- Half of a toy claw's thumb, split square to its pivot. The child sets it by hand and it stays put.
- Datum: pivot axis and the split plane; x forward, y away from the cannon.
- Fork: 11.3 mm slot, then a 3.75 mm bearing that ends 9.7 mm from the plane. An O-ring, 3.5 x 1.5, sits 7.9 mm out, in a seat of 2.9 mm radius.
- Range: 5° toward the cannon, 25° away. Behind the pivot the fork offers a ceiling at y 5.2 and a floor at y 0 as stops.
- Other half: the same outline, with 2.5 mm holes, 2.4 deep, at (16.7, 3.1) and (41.3, 1.6).
- Cannon: axis at y -29; radius 19 up to x 6, 17 to x 28, then tapering to 6.4 at x 52.5. The tip should reach past it and bend inward.
- Load: 3 N at the tip. Bare hands, indoors. 60,000 a year.

A solid thumb with stubs on both sides would sink badly. Split on the plane, each half is injection moulded in ABS with a plain pull, and the two are cemented. Two 2.4 mm pegs, 2 mm long, align them.

The hub is 14 mm across and 5.5 mm thick in this half. Its 3.5 mm stub ends at 9.4 mm, inside the bearing. The O-ring on it is squeezed from 1.5 to about 1.2 mm and holds the setting against the thumb's own weight and a light touch. A tail of 8.6 mm lies against the ceiling at one end of the range and flat on the floor at the other. The ring does not hold the full 3 N: at the tip that is 213 N mm about the pivot, or 61 N of friction on each half's stub, far more than so small a ring gives. A hard grip swings the thumb out until its tail meets the floor, which then takes the load.

The bar rises 10.5° for 34 mm, then a square knuckle sets the 43 mm tip 30° inward of straight ahead, so that it ends 18 mm past the muzzle. At the hub 3 N × 71 mm gives little over 1 MPa, so looks set the section. Hub, knuckle and tip are cored. The bar stays solid at 4.6 mm and may show slight sink.

CAD program (FreeCAD, mm):

```python
"""Thumb peg half."""

import math
import FreeCAD as App
import Part
from FreeCAD import Vector

WALL = 2.0
DRAFT, LEAST = 1.5, 0.6  # on skins; on ribs, bosses and edges
FINGER_RANGE = (-5, 25)
SHUT_OFF = 3.5
FINGER_HUB_R = 7
FINGER_WIDE = 11
FINGER_STUB_D = 3.5
FINGER_STUB_END = 9.4
FINGER_TAIL, FINGER_TAIL_TURN = 8.6, 148  # its stop
FINGERS = {"outer": dict(root=34, rise=10.5, drop=-30, tip=[(0, 4.3), (10, 4.3), (10.5, 5.7), (28, 6.4), (28.5, 5.9), (42.8, 5.5, 0.6), (43, 0)])}
FINGER_BAR = (5.2, 4.6)  # half its height and half its width
CLEVIS, CLEVIS_WIDE, CLEVIS_GAP = [(-5, -6.4, 3), (8.5, -6.4, 1.5), (8.5, 6.4, 1.5), (-5, 6.4, 3)], 15, (1, 4.5, 4.8)  # the gap under a cheek: from, beside the tongue, height

ORIGIN, X, Z = Vector(0, 0, 0), Vector(1, 0, 0), Vector(0, 0, 1)


def sin(degrees):
    return math.sin(math.radians(degrees))


def cos(degrees):
    return math.cos(math.radians(degrees))


def polar(radius, angle):
    return radius * cos(angle), radius * sin(angle)


def section(x, half, high, fullness, tilt):
    """Half of a rounded section at X = x, from the parting to its crown. Its sides lean in by the draft, and it tilts along X for the draft of the ends."""
    lean = sin(DRAFT) * high
    fine = []
    for k in range(161):
        turn = 90 - 90 * cos(k * 180 / 160)
        rise = abs(sin(turn)) ** (2 / fullness) if 0 < k < 160 else 0
        across = math.copysign(abs(cos(turn)) ** (2 / fullness), cos(turn))
        fine.append(Vector(x + tilt * high * rise, (half - lean * rise) * across, high * rise))
    run = [0]
    for a, b in zip(fine, fine[1:]):
        run.append(run[-1] + (b - a).Length)
    points = [fine[0]]
    for k in range(1, 12):
        along = run[-1] * k / 12
        i = sum(r <= along for r in run) - 1
        share = (along - run[i]) / (run[i + 1] - run[i])
        points.append(fine[i] + (fine[i + 1] - fine[i]) * share)
    points.append(fine[-1])
    curve = Part.BSplineCurve()
    curve.interpolate(Points=points, Parameters=[float(k) for k in range(13)],
                      InitialTangent=Vector(tilt * high, -lean, high), FinalTangent=Vector(-tilt * high, -lean, -high))
    return Part.Wire([curve.toShape(), Part.LineSegment(fine[-1], fine[0]).toShape()])


def outline(points, z=0.0):
    """A closed outline through (x, y) points; a point with a third number has its corner rounded by that radius."""
    path = []
    for before, (x, y, *radius), after in zip([points[-1], *points], points, [*points[1:], points[0]]):
        corner = Vector(x, y, z)
        if not radius:
            path.append([corner])
            continue
        a, b = ((Vector(p[0], p[1], z) - corner).normalize() for p in (before, after))
        half = a.getAngle(b) / 2
        back = radius[0] / math.tan(half)
        path.append([corner + a * back, corner + (a + b).normalize() * (radius[0] * (1 / math.sin(half) - 1)), corner + b * back])
    edges = []
    for here, following in zip(path, [*path[1:], path[0]]):
        if len(here) > 1:
            edges.append(Part.Arc(*here).toShape())
        edges.append(Part.LineSegment(here[-1], following[0]).toShape())
    return Part.Wire(edges)


def grown(points, by):
    """The same outline, further out all round."""
    ring = list(zip([points[-1], *points], points, [*points[1:], points[0]]))
    turn = math.copysign(1, sum(p[0] * b[1] - p[1] * b[0] for _, p, b in ring))
    out = []
    for a, p, b in ring:
        u, v = (Vector(q[1] - r[1], r[0] - q[0], 0).normalize() * turn for q, r in ((p, a), (b, p)))
        shift = (u + v) * (by / (1 + u.dot(v)))
        out.append((p[0] + shift.x, p[1] + shift.y, *(max(r + by * math.copysign(1, u.cross(v).z * turn), 0.2) for r in p[2:])))
    return out


def box_outline(x0, y0, x1, y1, *radius):
    return [(x0, y0, *radius), (x1, y0, *radius), (x1, y1, *radius), (x0, y1, *radius)]


def prism(points, z0, z1, draft):
    """The outline at z0, drawn to z1; with draft it narrows on the way."""
    end = grown(points, -abs(z1 - z0) * math.tan(math.radians(draft)))
    return Part.makeLoft([outline(points, z0), outline(end, z1)], True, True)


def post(radius, z0, z1, draft):
    """A round post of that radius at z0; with draft it narrows toward z1."""
    cone = Part.makeCone(radius, radius - (z1 - z0) * math.tan(math.radians(draft)), z1 - z0, Vector(0, 0, z0))
    return cone.rotated(ORIGIN, Z, FINGER_TAIL_TURN - 3)  # the seam of the hub lies inside the tail


def turned(profile, whole=False):
    """A body of revolution about X from (x, radius) points: the half above the parting, or whole."""
    feet = [[] if not p[1] else [(p[0], 0)] for p in (profile[0], profile[-1])]
    face = Part.Face(outline([*feet[0], *profile, *feet[1]]))
    if whole:
        return face.rotated(ORIGIN, X, -90).revolve(ORIGIN, X, 360)
    return face.revolve(ORIGIN, X, 180)


size, half, (high, wide) = FINGERS["outer"], FINGER_WIDE / 2, FINGER_BAR
# From the knuckle toward the tip.
outer = App.Placement(Vector(*polar(size["root"], size["rise"]), 0), App.Rotation(Z, size["drop"]))


def at_end(shape):
    return shape.transformed(outer.toMatrix())


pegs = [Vector(*polar(size["root"] / 2, size["rise"]), 0), outer.multVec(Vector(CLEVIS[1][0] + 0.6, 0, 0))]

tail = [(0, 0), polar(FINGER_HUB_R - 0.5, FINGER_TAIL_TURN - 19), polar(FINGER_TAIL, FINGER_TAIL_TURN), polar(FINGER_TAIL, 180 - FINGER_RANGE[1])]
hub = post(FINGER_HUB_R, 0, half, LEAST)
stub = post(FINGER_STUB_D / 2, half, FINGER_STUB_END, LEAST)
tilt = sin(DRAFT) * 0.8
bar = Part.makeLoft([section(1, high, wide, 5, tilt), section(size["root"], high, wide, 5, -tilt)], True)
bar = bar.rotated(ORIGIN, Z, size["rise"])
clevis = at_end(prism(CLEVIS, 0, CLEVIS_WIDE / 2, SHUT_OFF))
tip = at_end(turned(size["tip"]))
finger = hub.multiFuse([prism(tail, 0, half, LEAST), stub, bar, clevis, tip]).removeSplitter()

# They part the cheek from the tongue.
start, beside, gap_high = CLEVIS_GAP
for hand in (1, -1):
    finger = finger.cut(at_end(prism(box_outline(start, hand * beside, 12, hand * 12), gap_high, 0, -LEAST)))

# hollows
start = size["tip"][2][0]
long, radius, _ = size["tip"][-2]
hollow = [(start + 2.5, 0), (start + 3, radius - 2), (long - 2.6, radius - 2.5), (long - 2, 0)]
finger = finger.cut(at_end(prism(box_outline(-3, -2.6, 6.3, 2.6, 1.5), 0, CLEVIS_WIDE / 2 - WALL, 3)))
finger = finger.cut(post(FINGER_HUB_R - WALL, 0, 3.4, 3))
finger = finger.cut(at_end(turned(hollow, whole=True)))

# grip slots
core = turned([(0, radius - 1), (long, radius - 1)], whole=True)
for x in (3, 6.5, 10):
    for y in (-3.5, 0.7):
        slot = prism(box_outline(long - x - 1.8, y, long - x, y + 2.8), 2, 8, -LEAST)
        finger = finger.cut(at_end(slot.cut(core)))

finger = finger.multiFuse([Part.makeCylinder(1.2, 2, at - Vector(0, 0, 2)) for at in pegs])

result = finger.removeSplitter()
Part.show(result)
```
